- Gives a robotic mower's drive wheel its grip on wet turf, on slopes up to 40%.
- Datum: the wheel's axis, and z outward from its inner face; mm.
- Rim: radius 101.5 at z 2.5, 101 at z 28. Below z 2.5 a flange reaches radius 105.
- Ten drive keys on the rim, evenly spaced, 3 wide and about 2.3 proud, from the flange to z 25.
- The wheel's outer side lies at z 28. A screwed-on cover of 94 radius presses down to z 33.5 and can hold the tyre.
- Rolling radius: 114 to 115. The wheel arch begins at radius 118.
- Width: no further out than z 50.
- Loads: 8 N m of drive torque; 350 N on the ground at a knock.
- Sun, ozone, water and grass sap for years. It must be replaceable without glue.
- Wanted: 8,000 a year.

Without glue, the tyre must be held by its shape. I press it from EPDM, which stands up to sun and ozone.

The bore is moulded 0.5 mm smaller in radius than the rim, so the tyre goes on with a light stretch. Ten grooves take the rim's keys. At a radius of about 102 mm, 8 N m is 78 N, or 8 N a key. A bead reaches inward to a radius of 88 mm on the wheel's outer side. It is 6.1 mm thick in a gap of 5.5 mm, so the cover squeezes it by 0.6 mm and the tyre can't walk off sideways.

For grip there are 19 straight lugs across the tread, 5.5 mm high. They narrow from about 10 mm at the root to 7.5 mm at the tip, which helps them out of the mould and lets mud fall off. They run at a radius of 114.5 mm once stretched, 3.5 mm clear of the arch. The tread under them is 7.5 to 8 mm thick, but only 4.7 to 4.9 mm over the ten grooves, and its outer edges are rounded.

CAD program (CadQuery, mm):

```python
"""Tyre."""

import math
import cadquery as cq

CORE_DRAFT = 0.6  # degrees, on the grooves for the rim's keys
WHEEL_R = 114
WHEEL_W = 47
WHEEL_TURN = 89
TYRE_R, LUGS, LUG_W, LUG_TURN = 108.5, 19, 10, -88
TYRE_STRETCH = 0.5  # moulded so much smaller in radius than its rim
RIM_R = 101
WEB_Z = 28
BEAD_R = 88
BEAD_Z = 33.5
RIM_KEYS = 10
FACE_R = 94


def lean(height, degrees=CORE_DRAFT):
    return height * math.tan(math.radians(degrees))


def rib(a, b, thick, tip, root):
    """A drafted wall from a to b along x, so thick at its tip."""
    more = lean(abs(root - tip))
    return (
        cq.Workplane("XY", origin=((a + b) / 2, 0, root))
        .rect(b - a + 2 * more, thick + 2 * more)
        .workplane(offset=tip - root)
        .rect(b - a, thick)
        .loft(ruled=True)
    )


def rim_keys(more=0.0):
    key = rib(RIM_R - 1 - 30 * more, RIM_R + 2.5 + more, 3 + 2 * more, WEB_Z - 3 + more, 2)
    return [key.rotate((0, 0, 0), (0, 0, 1), a) for a in range(0, 360, 360 // RIM_KEYS)]


points = [
    (RIM_R + 0.5 - TYRE_STRETCH, 2.5),
    (TYRE_R, 2.5),
    (TYRE_R, WHEEL_W),
    (FACE_R + 1, WHEEL_W),
    (FACE_R + 0.4, BEAD_Z + 0.6),
    (BEAD_R, BEAD_Z + 0.6),
    (BEAD_R, WEB_Z),
    (RIM_R - TYRE_STRETCH, WEB_Z),
]
profile = cq.Sketch().polygon(points + points[:1]).vertices(">Y").fillet(4).reset()
tyre = cq.Workplane("XZ").placeSketch(profile).revolve(360, (0, 0, 0), (0, 1, 0))

lug_root = (LUG_W + 1) / 2
lug_tip = lug_root - (WHEEL_R - TYRE_R + 2) / math.tan(math.radians(75))
lug = (
    cq.Workplane("XY", origin=(0, 0, 4))
    .polyline([(TYRE_R - 1, -lug_root), (WHEEL_R + 1, -lug_tip), (WHEEL_R + 1, lug_tip), (TYRE_R - 1, lug_root)])
    .close()
    .extrude(WHEEL_W - 8)
    .intersect(cq.Workplane("XY").circle(WHEEL_R).extrude(WHEEL_W))
)
for i in range(LUGS):
    tyre = tyre.union(lug.rotate((0, 0, 0), (0, 0, 1), LUG_TURN - WHEEL_TURN + i * 360 / LUGS))

for key in rim_keys(0.1):
    tyre = tyre.cut(key)

result = tyre
```
